- Stiffens the flat front wall of a 4000 L spray tank from inside, so that it doesn't bulge.
- The wall is upright, of 4 mm stainless sheet. The rib stands 430 mm from its middle line, and 430 mm from the next rib.
- Its ends bear on two doubling pads, 1546 mm apart in height. Each reaches 90 mm inward from the wall and is 60 mm wide. The lower one slopes 20° across the rib.
- Liquid presses on the wall with 15 kPa at the bottom, falling to nothing at the top. Braking adds 3 kPa all over.
- Always wet with spray chemicals, and rinsed daily.
- 80 a year, two in each tank.

The rib works as a beam between the two pads and carries a 430 mm strip of wall. The liquid bends it with 1.0 kN m and braking with 0.4. A flat bar on edge, welded to the wall, makes a T with it. At 110 mm deep and 4 mm thick, with 120 mm of the wall helping, it has 14 cm³. That is 100 MPa, about half the yield of 304.

Stainless steel matches the wall for welding and stands the chemicals. The plate is laser-cut and needs no folding. An open edge leaves no pocket where spray could stay after rinsing.

The bending fades toward the ends, so the rib narrows there to 55 mm, over 150 mm below and 200 mm above. That keeps each end well inside its 90 mm pad. The foot is cut square, and the weld fills the 1.5 mm that the slope leaves open.

The part in CadQuery (millimetres):

```python
"""Front side rib."""

from math import cos, radians, tan
import cadquery as cq

TANK_Z = (1330, 2930)
TANK_T = 4
KEEL_HALF = 330
KEEL_SLOPE = 20
WALL_RIB_W = 110
WALL_RIB_END = 55
WALL_RIB_X = 430


def keel(x, drop=0):
    """The height of the tank's V bottom at x, or of a face that far under it."""
    slope = radians(KEEL_SLOPE)
    return TANK_Z[0] - drop / cos(slope) + (x - KEEL_HALF) * tan(slope)


def wall_rib(x):
    """Stands inside an end wall, which lies on x = 0, and is welded to pads on bottom and roof, which take its load; y is the height above the ground."""
    foot, top = max(TANK_Z[0] + 2 * TANK_T, keel(x + TANK_T / 2, -2 * TANK_T)), TANK_Z[1] - 2 * TANK_T
    return (
        cq.Workplane("XY")
        .polyline([(0, foot), (WALL_RIB_END, foot), (WALL_RIB_W, foot + 150),
                   (WALL_RIB_W, top - 200), (WALL_RIB_END, top), (0, top)])
        .close()
        .extrude(TANK_T)
    )


result = wall_rib(WALL_RIB_X)
```
